- Joins a robot's roll reducer to its forearm tube; turns with them.
- Datum: the reducer's output face, on the roll axis, mm.
- Reducer: output Ø104, standing 4 proud of its fixed case; eight M6 threads on Ø64; Ø6 pin on a 32 radius, midway between two threads.
- Tube: flange Ø122 with a Ø78 recess, 5 deep; eight M6 screws on Ø104, put in from the tube's side, one of them at the reducer pin's angle; Ø6 hole on a 52 radius, 22.5° clockwise of that pin seen from the tube, for a pin pressed into the collar. Its bore narrows to Ø58.
- A cable sleeve, Ø22 outside, is carried on the axis and turns too.
- Roll zero is set with a two-pin gauge. The fixed elbow housing has a radial Ø4 hole for it, 41 behind the datum on a 72 radius; at zero this lies 90° anticlockwise of the reducer's pin seen from the tube. The collar's rim needs a Ø4 hole in line with it.
- Loads: 380 N m tilting, 150 N m twisting.
- Tube face no more than 30 from the datum.
- Hosed daily. 300 a year.

The reducer's screws lie on a 64 mm circle and the tube narrows to 58 mm, so they cannot be reached once the tube is on. The collar goes on first, and the tube then bolts to it on the wider circle.

Every fit is round and on one axis, so I turn it from 6061-T6 bar and drill it on the mill. A Ø104 recess, 3 mm deep, centres it on the output and leaves 1 mm to the fixed case. A spigot of Ø78, 4 mm long, centres the tube.

The disc is 23 mm thick. That sinks the inner screw heads below the spigot's end with 16 mm of metal under them, and still gives the outer M6 threads 14.5 mm. Tilting loads each inner screw with 4 × 380 / (8 × 0.064) = 3 kN.

The bore is 22.05 mm, a bonding gap for the sleeve. Two reamed holes take the pins. Liquid gasket in the joints to the output and the tube keeps the hose's water out.

The part in CadQuery (millimetres):

```python
"""Forearm collar. z = 0 is the rim round the recess, +z toward the tube; the reducer's output face, the datum, lies at z = 3."""

import math
import cadquery as cq


def polar(radius, angle):
    return radius * math.cos(math.radians(angle)), radius * math.sin(math.radians(angle))


def ring(pcd, count, start=0.0):
    return [polar(pcd / 2, start + k * 360 / count) for k in range(count)]


DRILL_POINT = 140
EDGE = 0.5  # chamfer on turned corners
SLIP = 0.04
TIGHT = 0.02  # off the hole that holds a dowel

# J4 reducer
OUTPUT = 104
OUTPUT_SPOTS = ring(64, 8, 22.5)
PIN, PIN_SPOT = 6, (0, 32)

COLLAR_D, COLLAR, COLLAR_SPIGOT = 122, 23, 78
SPIGOT_LENGTH = 4
RECESS = 3
SLEEVE_D = 22
SLEEVE_GLUE = 0.05
TUBE_REAR_SPOTS = ring(104, 8)
COLLAR_DOWEL = polar(52, 67.5)


def drilled(workplane, spots, d, depth):
    """Drills with their points, to be cut out below a workplane; depth is to the full diameter."""
    point = d / 2 / math.tan(math.radians(DRILL_POINT / 2))
    drill = (
        cq.Workplane("XZ")
        .polyline([(0, 0.5), (0, -depth - point), (d / 2, -depth), (d / 2, 0.5)])
        .close()
        .revolve(360, (0, 0, 0), (0, 1, 0))
        .val()
    )
    return workplane.pushPoints(spots).eachpoint(lambda loc: drill.moved(loc), useLocalCoordinates=True)


# Flange and spigot
collar = (
    cq.Workplane("XY")
    .circle(COLLAR_D / 2)
    .extrude(COLLAR)
    .edges("%CIRCLE")
    .chamfer(EDGE)
    .faces(">Z")
    .workplane(origin=(0, 0, 0))
    .circle((COLLAR_SPIGOT - SLIP) / 2)
    .extrude(SPIGOT_LENGTH)
    .faces(">Z")
    .edges()
    .chamfer(EDGE)
)

# Recess for the reducer's output
collar = (
    collar.faces("<Z")
    .workplane(origin=(0, 0, 0))
    .circle(OUTPUT / 2)
    .cutBlind(-RECESS)
    .faces("<Z")
    .edges(cq.selectors.RadiusNthSelector(0))
    .chamfer(EDGE)
)

# Bore for the sleeve
collar = (
    collar.faces(">Z")
    .workplane(origin=(0, 0, 0))
    .hole(SLEEVE_D + SLEEVE_GLUE)
    .edges(cq.selectors.RadiusNthSelector(0))
    .chamfer(EDGE)
)

# M6 screws and the dowel into the reducer's output
collar = (
    collar.faces(">Z")
    .workplane(origin=(0, 0, 0))
    .pushPoints(OUTPUT_SPOTS)
    .cboreHole(6.6, 11, 8)
    .faces(">Z")
    .workplane(origin=(0, 0, 0))
    .pushPoints([PIN_SPOT])
    .hole(PIN)
)

# M6 threads and the dowel for the tube
flange_face = cq.Workplane("XY", origin=(0, 0, COLLAR))
collar = (
    collar.faces(">Z")
    .workplane(offset=-SPIGOT_LENGTH, origin=(0, 0, 0))
    .pushPoints(TUBE_REAR_SPOTS)
    .hole(6, 14.5)
    .cut(drilled(flange_face, TUBE_REAR_SPOTS, 5, 17.5))
    .faces(">Z")
    .workplane(offset=-SPIGOT_LENGTH, origin=(0, 0, 0))
    .pushPoints([COLLAR_DOWEL])
    .hole(6 - TIGHT, 6)
    .cut(drilled(flange_face, [COLLAR_DOWEL], 5.8, 7.5))
)

# One of two holes that line up across a joint at its zero, and take a two-pin gauge
side = cq.Workplane(cq.Plane(origin=(-COLLAR_D / 2, 0, COLLAR / 2), xDir=(0, -1, 0), normal=(-1, 0, 0)))
result = collar.cut(drilled(side, [(0, 0)], 4, 3))
```
